The shaft of a 3000 rpm servo motor. Positions run rearward from the shoulder behind the drive end.

- Drive end, in front of 0: 24 k6 x 50, key 8 x 7 x 40, M8 centre thread.
- 2 to 9: possible shaft seal, 28 bore.
- 14 to 30: bearing 30 x 62 x 16.
- 32 to 122: rotor core with its end rings, bore 35, pushed on from the rear; its tab is 6 wide and 2.5 high.
- 138 to 152: bearing 20 x 47 x 14.
- 163.5 to 191: brake hub, bore 20, key 6 x 6 x 16 centred at 179.
- 202 to 218: resolver rotor, bore 15, with a tab 3 wide, 1 high and 12 long at its rear.
- Then an M12 x 1 nut, which clamps everything back to the rear bearing; end by 230.

Peak torque is 35 Nm, the brake holds 13 Nm, and a belt pulls 800 N at the middle of the drive end. Per year: 10,000.

Diameters that step down from a collar to both ends suit turning from bar. The steel is C45; the bearing seats, the drive end and the 28 neck are ground, and the core's seat is knurled to grip.

The collar, 39 across, lies between the front bearing and the core and stops both. Behind it the seats shrink from 35 to 20, 15 and M12, so each part slides over the next smaller seat. Reliefs 0.3 deep let the grinding wheel run out.

In the relief behind the drive end the shaft is 23.4 across. The belt bends it with 800 x 25 / 1258 = 16 MPa, and 35 Nm twists it with 14 MPa, far below what C45 bears.

All four keyways lie on one side. The core's runs out into a 26 mm neck, so the sheets can be pushed on from the rear. The resolver's is 3.2 wide, so its tab slides in freely. The 28 neck gives a shaft seal its track. At 3000 rpm it runs under the lip at 3.14 x 0.028 x 50 = 4.4 m/s, and above 4 m/s a track needs 55 HRC, which plain C45 lacks. So the neck is induction-hardened to at least 55 HRC from 2 to 9, which C45 can reach, and ground after that. Every shaft gets this, so any motor can take a seal.

CAD program (build123d, mm):

```python
"""Shaft; z = 0 is the shoulder behind the drive end. z runs toward the drive end, so a position 14 to the rear lies at z = -14."""

from math import radians, tan
from build123d import *

NECK = 28  # a seal's track: induction-hardened to at least 55 HRC from 2 to 9, then ground
SHAFT_END, SHAFT_END_L = 24, 50  # DIN 748, 24 k6 x 50
END_K6 = 0.01
KEY_W = 8
KEY_L = 40
KEYWAY_DEPTH = 4
CENTRE_THREAD, CENTRE_THREAD_L, CENTRE_DRILL_L, CENTRE_MOUTH = 8, 19, 25, 12  # DIN 332 DR M8
WALL = 4
KEY_FIT = 0.03
TAP_DRILL = {3: 2.5, 4: 3.3, 5: 4.2, 6: 5, 8: 6.8}
FRONT_BEARING = (30, 62, 16)
FRONT_BEARING_AT = 14
REAR_BEARING = (20, 47, 14)
REAR_BEARING_AT = 138
SEAT_K5 = 0.01
REAR_FLOOR = REAR_BEARING_AT + REAR_BEARING[2]
STACK_AT = 35
CORE_SEAT = 35
TAB_W = 6
TAB_H = 2.5
END_RING_T = 3
REAR_NECK, COLLAR, SEAT_END, RELIEF_W, RELIEF_DEPTH = 26, 39, 123, 2, 0.3
BRAKE_L = 26
BRAKE_GAP = 0.3
BRAKE_AT = REAR_FLOOR + WALL
ARMATURE_T = 5
FLAT_SPRING_T = 0.4
ARMATURE_AT = BRAKE_AT + BRAKE_L + BRAKE_GAP
HUB_BORE = 20
HUB_PLAY = 0.04
BRAKE_FLANGE_T = 3.3
HUB_SPACER = (20.05, 26, 11)
BRAKE_SEAT = HUB_BORE - HUB_PLAY
BRAKE_HUB_END = ARMATURE_AT + ARMATURE_T + FLAT_SPRING_T + BRAKE_FLANGE_T
BRAKE_KEY, BRAKE_KEY_L, BRAKE_KEY_AT, BRAKE_KEYWAY_DEPTH = 6, 16, 179, 3.5  # DIN 6885 A
RESOLVER_L = 16
RESOLVER_AT = BRAKE_HUB_END + HUB_SPACER[2]
RESOLVER_SEAT = 15
RESOLVER_KEY, RESOLVER_KEY_H, RESOLVER_KEY_L = 3, 1, 12  # the rotor's tab, at its electrical zero, runs in line with the tabs that clock the magnets
RESOLVER_KEYWAY = 3.2  # the tab slides in freely; the tail nut holds the rotor, and the zero is trimmed after that
TAIL_THREAD = 12
TAIL_END = 229.5
TAIL_CENTRE = 5
SPACER_AT = RESOLVER_AT + RESOLVER_L
KEYWAYS = [  # floor, middle, length, width: the drive key, the laminations' tabs, the brake's key, the resolver's tab
    (SHAFT_END / 2 - KEYWAY_DEPTH, SHAFT_END_L / 2, KEY_L + 0.2, KEY_W - KEY_FIT),
    (CORE_SEAT / 2 - TAB_H - 0.3, -(STACK_AT + SEAT_END + 1) / 2, SEAT_END - STACK_AT + TAB_W + 1, TAB_W),
    (BRAKE_SEAT / 2 - BRAKE_KEYWAY_DEPTH, -BRAKE_KEY_AT, BRAKE_KEY_L + 0.2, BRAKE_KEY - KEY_FIT),
    (RESOLVER_SEAT / 2 - RESOLVER_KEY_H - 0.2, RESOLVER_KEY_L / 2 - SPACER_AT, RESOLVER_KEY_L + RESOLVER_KEY + 1, RESOLVER_KEYWAY),
]


def half_section(*loop):
    """A section (r, z) to revolve about Z."""
    with BuildSketch(Plane.XZ) as section:
        Polygon(*loop, align=None)
    return section.sketch


def slope(length, angle):
    return length * tan(radians(angle))


def tapped_hole(thread, length, depth):
    """Down from z = 0, with the drill's point."""
    r = TAP_DRILL[thread] / 2
    return revolve(half_section((0, 0), (thread / 2, 0), (thread / 2, -length), (r, -length), (r, -depth), (0, -depth - slope(r, 31))), Axis.Z, mode=Mode.PRIVATE)


def ring_section(bore, outside, z0, z1, edge=0):
    r, R = bore / 2, outside / 2
    if not edge:
        return half_section((r, z0), (R, z0), (R, z1), (r, z1))
    return half_section((r + edge, z0), (R - edge, z0), (R, z0 + edge), (R, z1 - edge), (R - edge, z1), (r + edge, z1), (r, z1 - edge), (r, z0 + edge))


def shaft_profile():
    """(diameter, z) from the drive end to the tail."""
    front, rear = FRONT_BEARING[0] + SEAT_K5, REAR_BEARING[0] + SEAT_K5
    collar, core = FRONT_BEARING_AT + FRONT_BEARING[2], STACK_AT - END_RING_T
    steps = [(SHAFT_END + END_K6, -SHAFT_END_L, 1), (NECK, 0, 0.2), (front, FRONT_BEARING_AT - 1, 0.3), (COLLAR, collar, 0)]
    points = [p for (d, at, c), nxt in zip(steps, [s[1] for s in steps[1:]] + [core]) for p in ([(d - 2 * c, at)] if c else []) + [(d, at + c), (d, nxt)]]
    steps = [(CORE_SEAT, SEAT_END, 0.5), (REAR_NECK, REAR_BEARING_AT, 0.3), (rear, REAR_FLOOR, 0), (BRAKE_SEAT, RESOLVER_AT - 1, 0.5), (RESOLVER_SEAT, SPACER_AT - 0.5, 0.5), (TAIL_THREAD, TAIL_END, 0.8)]
    starts = [core] + [to if c else to + RELIEF_W for _, to, c in steps]  # a step without a chamfer lies in a relief
    points += [p for (d, to, c), start in zip(steps, starts) for p in [(d, start), (d, to - c)] + ([(d - 2 * c, to)] if c else [])]
    return [(d, -depth) for d, depth in points]


def shaft_grooves():
    """(root diameter, depth of the front flank, width): grinding reliefs and the thread's run-out."""
    relief = lambda d, at: (d - 2 * RELIEF_DEPTH, at, RELIEF_W)
    return [relief(SHAFT_END, -RELIEF_W), relief(FRONT_BEARING[0], FRONT_BEARING_AT + FRONT_BEARING[2] - RELIEF_W), relief(CORE_SEAT, STACK_AT - END_RING_T)[:2] + (1.3,),
            relief(REAR_BEARING[0], REAR_BEARING_AT), relief(REAR_BEARING[0], REAR_FLOOR), (TAIL_THREAD - 1.6, SPACER_AT - 0.5, RELIEF_W)]


with BuildPart() as shaft:
    revolve(half_section((0, SHAFT_END_L), *[(d / 2, z) for d, z in shaft_profile()], (0, -TAIL_END)), Axis.Z)
    for root, depth, width in shaft_grooves():
        revolve(ring_section(root, COLLAR + 1, -depth - width, -depth), Axis.Z, mode=Mode.SUBTRACT)
    with Locations((0, 0, SHAFT_END_L)):
        add(tapped_hole(CENTRE_THREAD, CENTRE_THREAD_L, CENTRE_DRILL_L), mode=Mode.SUBTRACT)
    revolve(half_section((0, SHAFT_END_L), (CENTRE_MOUTH / 2, SHAFT_END_L), (0, SHAFT_END_L - slope(CENTRE_MOUTH / 2, 60))), Axis.Z, mode=Mode.SUBTRACT)
    revolve(half_section((0, -TAIL_END), (TAIL_CENTRE / 2, -TAIL_END), (0, slope(TAIL_CENTRE / 2, 60) - TAIL_END)), Axis.Z, mode=Mode.SUBTRACT)
    for floor, middle, length, width in KEYWAYS:
        with BuildSketch(Plane.YZ.offset(floor)):
            with Locations((0, middle)):
                SlotOverall(length, width, rotation=90)
        extrude(amount=6, mode=Mode.SUBTRACT)

result = shaft.part
```
